A motor coupling turns this shaft, and the shaft turns the belt pulley of a linear slide. Measured along the shaft from the pulley's middle, the pulley's 14 mm bore runs from −26 to +26 and has a keyway 5 wide and 2.3 deep; the housing's side faces are at ±30.5, and nothing may stand out at the minus side. The customer's coupling, also 14 mm in the bore, covers about +39 to +68. Both take a 5 x 5 x 25 mm DIN 6885 key, centred at 0 and at +52. Torque reaches 7.5 N m in both directions at 500 rpm, and the shaft must not pull out of the pulley toward the motor. Dry indoor use, 800 a year.

C45 bar is turned on a centre, the key seats are milled, and the outside is ground to 13.98 mm so that pulley and coupling slide on by hand. The seats are 3 mm deep. Counting only the 11 mm of round that is left beside one, the torsion is 16 × 7.5 / (π × 0.011³) = 29 MPa, so plain C45 is ample without hardening.

Both seats lie on the same side, and one set-up cuts them. A groove of 13.4 mm diameter and 1.1 mm width starts at −26, right behind the pulley. Its circlip stops the shaft from being drawn out with the coupling. The tail ends at −29.5, 1 mm inside the housing face. With the tip at +68 the shaft is 97.5 mm long, and 0.5 mm chamfers lead it into both bores.

The model, in build123d:

```python
"""Input shaft."""

from build123d import *

HUB_END = 26
SLIP = 0.02
SHAFT_GROOVE_D = 13.4
SHAFT_GROOVE_W = 1.1
SHAFT_D, SHAFT_TIP, SHAFT_TAIL, SHAFT_CHAMFER = 14, 68, 29.5, 0.5
KEY_W = 5
KEY_L = 25
KEY_SEAT = 3
KEY_SEATS = (0, 52)  # under the pulley, and for the customer's coupling
UP = (Align.CENTER, Align.CENTER, Align.MIN)

with BuildPart() as shaft:
    with Locations((0, 0, -SHAFT_TAIL)):
        Cylinder((SHAFT_D - SLIP) / 2, SHAFT_TAIL + SHAFT_TIP, align=UP)
    chamfer(shaft.edges().filter_by(GeomType.CIRCLE), SHAFT_CHAMFER)
    with BuildSketch(Plane.XY.offset(-HUB_END)):
        Circle(SHAFT_D)
        Circle(SHAFT_GROOVE_D / 2, mode=Mode.SUBTRACT)
    extrude(amount=-SHAFT_GROOVE_W, mode=Mode.SUBTRACT)
    with BuildSketch(Plane.YZ.offset(SHAFT_D / 2)):
        with Locations(*[(0, z) for z in KEY_SEATS]):
            SlotOverall(KEY_L, KEY_W, rotation=90)
    extrude(amount=-KEY_SEAT, mode=Mode.SUBTRACT)

result = shaft.part
```
